Folded drone arms must not flop about while the machine is carried. Each hinge therefore gets two friction pads that hold 2.2 N m between them, and you're designing the pad.

It presses on an anodised aluminium knuckle of 5.3 mm radius that turns 117 degrees on a 6 mm pin. Measured from the knuckle's surface, the pad's hole is 8.2 mm across and runs 11.2 mm to the outside, where it is threaded M10 x 1. Behind the pad sit disc springs, 8 mm outside and 3.2 mm inside, 4.8 mm high free and 4.3 mm when set to 550 N. Then comes a set screw 5 mm long, which may stand up to 1.5 mm proud. The springs need to be kept central. Spray and wash water get in. 2,400 a year.

Each pad presses with 550 N, and the pin pushes back as hard, so friction works at both radii: 2 x 550 N x 0.24 x (5.3 + 3) mm = 2.2 N m. The 0.24 is my assumption for both the bronze pads and the steel pin on anodised aluminium, and needs a test with both in place.

Phosphor bronze runs on aluminium without seizing and itself stands the wet. The knuckle is the weak spot: where the pad wears through the anodising, wet bronze makes the aluminium corrode. So the friction test must also be run wet, over many folds, and the knuckle then checked for wear and pitting. The pad is a plain turned piece from bar. Its disc is 8 mm across, 0.2 mm under the hole, and 3 mm thick, which leaves the set screw 1.1 mm proud. The face is flat. A hollowed face would fit the knuckle better, but the pad can turn in its hole and would then ride on its edges.

A 3 mm stem behind the disc centres the springs. It is 3.9 mm long, shorter than the set springs by 0.4 mm, so the screw bears on the springs and not on the stem.

The part in OpenSCAD (millimetres):

```openscad
// Drag pad.

$fn = 96;

drag_pad_d = 8;
drag_pad_t = 3;
drag_guide = [3, 3.9];  // diameter, length
drag_pad_profile = [
    [drag_guide[0] / 2, drag_pad_t + drag_guide[1]],
    [drag_guide[0] / 2, drag_pad_t],
    [drag_pad_d / 2, drag_pad_t],
    [drag_pad_d / 2, 0]
];

// Revolves a profile of (radius, height) about the z axis.
module turned(profile) {
    rotate_extrude() polygon(profile);
}

module drag_pad() {
    turned(concat([[0, drag_pad_profile[0][1]]], drag_pad_profile, [[0, 0]]));
}

drag_pad();
```
